Rain from wet suitcases must stay out of the battery bay under a luggage robot's floor plate. This part closes the gap round the plate's edge.

- The plate is 456 x 512 mm with 8 mm corners; its middle is the datum.
- Six nut heads, 13 mm across, hold it 1.5 mm above a flat steel frame. They stand at x = ±203 and y = -240, -12 and 238.
- The frame has openings inside x = ±206, between y = -246 and 222.
- An M6 screw is sometimes turned through the plate at x = 219, y = -126 to push it off the frame.
- The plate comes off for service, and the part should come with it.
- The six screws must pull the plate down onto the nut heads by hand.
- 30 a year.

With a gap of 1.5 mm, a 2 mm strip of closed-cell foam is squeezed by a quarter. That closes the gap, yet is soft enough for six screws to bring the plate down onto the nut heads. Closed cells don't soak up water. The foam is self-adhesive, so it stays on the plate when that is lifted.

It is one closed ring, because joints at the corners could leak. Its outside follows the plate. Its width is set by the nut heads, which must stay inside the ring. Along the sides they leave 18.5 mm, and the strip is 18. At the tighter end they leave 9.5 mm, and both ends are 8. The sides and ends also lie outside the frame's openings, by 4 and at least 2 mm.

A 6.6 mm hole lets the push-off screw reach the frame without tearing the foam. The ring is cut from sheet by laser, so 30 a year need no cutting die.

CAD program (CadQuery, mm):

```python
"""Deck seal. The plate's middle is at x = 0, y = 12; its underside sticks to the foam at z = 2."""

import cadquery as cq

DECK_W = 456
DECK_Y0 = -244
DECK_Y1 = 268
DECK_R = 8
DECK_JACK = (219, -114)  # a deck screw turned in here raises the edge
SEAL_T = 2
SEAL_SIDE = 18
SEAL_END = 8
CLEARANCE = {3: 3.4, 4: 4.5, 5: 5.5, 6: 6.6, 8: 9}

middle = (0, (DECK_Y0 + DECK_Y1) / 2, 0)

seal = (
    cq.Workplane("XY", origin=middle)
    .rect(DECK_W, DECK_Y1 - DECK_Y0)
    .extrude(SEAL_T)
    .edges("|Z")
    .fillet(DECK_R)
)
window = (
    cq.Workplane("XY", origin=middle)
    .rect(DECK_W - 2 * SEAL_SIDE, DECK_Y1 - DECK_Y0 - 2 * SEAL_END)
    .extrude(SEAL_T)
    .edges("|Z")
    .fillet(3)
)
jack_hole = cq.Workplane("XY").center(*DECK_JACK).circle(CLEARANCE[6] / 2).extrude(SEAL_T)

result = seal.cut(window).cut(jack_hole)
```
